This sliding part sends drive air to one side of a pump and vents the other, then swaps them, up to 200 times a minute. Heights are from the middle of its upright alumina sleeve.
- The sleeve's bore is 14 mm. Rows of 4 mm holes lie at 0 (supply), ±11 (the two drive lines) and ±22 mm (exhausts).
- End plugs at ±44 mm stop the part.
- In one position the supply feeds the upper drive line and the lower one vents; in the other, the reverse. The unused exhaust stays shut.
- A short puff through a 1.2 mm jet at one end throws it. Each end room vents through a 1 mm hole.
- While air is on, it must not settle halfway or drop back under its own weight.
- Air of 2 to 5 bar, dry, no oil. One per pump, 300 a year.

Without oil, I avoid rubber rings and let a close fit do the sealing: 13.98 mm in a 14 mm bore. Alumina against alumina keeps that 0.02 mm when warm. The part is turned green, fired and ground.

It is 78 mm long, so the end plugs leave a throw of 10 mm, 5 mm either side of the middle. Two 8 mm waists, each 18 mm long, flank a 4 mm middle land. At either end of the throw, one waist joins the supply to a drive line and the other joins the second drive line to its exhaust. The 19 mm end lands cover the unused exhaust.

The middle land can just cover the supply holes, so a weak puff could leave it stuck there. A 0.8 mm hole in each waist therefore leads air through a 2.5 mm bore to the nearer end. Once past the middle, the newly fed waist pushes the spool on, and holds it at its stop against its 0.3 N weight.

The part in FreeCAD (millimetres):

```python
"""Spool."""

import FreeCAD as App
import Part
from FreeCAD import Vector

EDGE = 0.5
VALVE_H = 114
END_STUD = 13
SPOOL_D, SPOOL_PLAY, THROW = 14, 0.02, 10  # it runs dry and without rings, and falls to its lower end when the air is off
WAIST_D, MID_LAND, END_LAND = 8, 4, 20
LATCH_D, LATCH_Z, LATCH_BORE = 0.8, 17, 2.5  # air from the fed waist reaches that end of the spool and holds it over
SPOOL_L = VALVE_H - 2 * END_STUD - THROW
HALVES = [0, 180]  # turns about Y


def waist(d, z0, z1):
    ring = Part.makeCylinder(d, z1 - z0, Vector(0, 0, z0))
    return ring.cut(Part.makeCylinder(d / 2, z1 - z0, Vector(0, 0, z0)))


stock = 0

spool = Part.makeCylinder((SPOOL_D - SPOOL_PLAY) / 2 + stock, SPOOL_L, Vector(0, 0, -SPOOL_L / 2))
rims = [e for e in spool.Edges if isinstance(e.Curve, Part.Circle)]
spool = spool.makeChamfer(EDGE + stock, rims)

cutters = [
    waist(WAIST_D, MID_LAND / 2, END_LAND),
    Part.makeCylinder(LATCH_BORE / 2, SPOOL_L / 2 - LATCH_Z + 1, Vector(0, 0, LATCH_Z - 1)),
    # runs out into the open waist
    Part.makeCylinder(LATCH_D / 2, WAIST_D / 2 + 1, Vector(0, 0, LATCH_Z), Vector(1, 0, 0)),
]
for angle in HALVES:
    for cutter in cutters:
        spool = spool.cut(cutter.rotated(Vector(0, 0, 0), Vector(0, 1, 0), angle))

result = spool.removeSplitter()
Part.show(result)
```
